- Crosses a cutting machine's bed and carries the drive shaft that moves one beam.
- Ends: welded between two rail tubes, 60 mm high, whose inner faces are 1930 mm apart. Datum: the rail tubes' tops and the machine's middle.
- On it are welded three tapped pads, 10 mm thick, whose tops must end level with the datum. Two are at 930 mm each side, with M6 threads 24 mm before and behind the centreline. One is 20 mm left of the middle, with threads at 37 mm. They are drilled and tapped right through after welding.
- Loads: a 3 kg motor unit in the middle; 215 N horizontally at each outer pad.
- Cloth passes 73 mm below the datum and needs 15 mm of air.
- 300 a year.

Between the pads' undersides and the air kept over the cloth there are 48 mm of height. A 40 x 40 x 3 mm square tube in S235 fits, with its top 10 mm below the rail tubes' tops and 23 mm of air under it.

It is stiff enough. The motor unit's 30 N in the middle bends it 0.2 mm if the ends are taken as hinged, and welded ends make that less. The 215 N loads act only 35 mm from the rail tubes, so they hardly bend it.

The 40 mm width also suits the threads. At 24 mm from the centreline, an M6 hole's edge is at 21 mm, just outside the tube's side at 20 mm. Drill and tap come out in free air.

The piece is a plain cut, 1930 mm long and square at both ends, with no holes. It is coated black with the frame.

The part in build123d (millimetres):

```python
"""Shaft bearer. x = 0 is the machine's middle; z = 0 is the bearer's top, 10 below the rail tubes' tops."""

from build123d import *

WALL = 3
Y_TUBE = (40, 60)
Y_TUBE_X = 985
BEARER = 40
UP = (0, 0, 1)
RIGHT = (1, 0, 0)
REAR = (0, 1, 0)
CUT = Mode.SUBTRACT


def tube(xs, ys, zs, wall=WALL):
    """A rectangular tube that fills the box and runs along its longest side."""
    size = [abs(b - a) for a, b in (xs, ys, zs)]
    k = size.index(max(size))
    middle = [(a + b) / 2 for a, b in (xs, ys, zs)]
    with BuildSketch(Plane(origin=middle, z_dir=(RIGHT, REAR, UP)[k], x_dir=(REAR, UP, RIGHT)[k])) as section:
        RectangleRounded(size[k - 2], size[k - 1], wall)
        Rectangle(size[k - 2] - 2 * wall, size[k - 1] - 2 * wall, mode=CUT)
    extrude(section.sketch, amount=size[k] / 2, both=True)


def span(size, middle=0):
    return middle - size / 2, middle + size / 2


with BuildPart() as bearer:
    tube(span(2 * Y_TUBE_X - Y_TUBE[0]), span(BEARER), (-BEARER, 0))

result = bearer.part
```
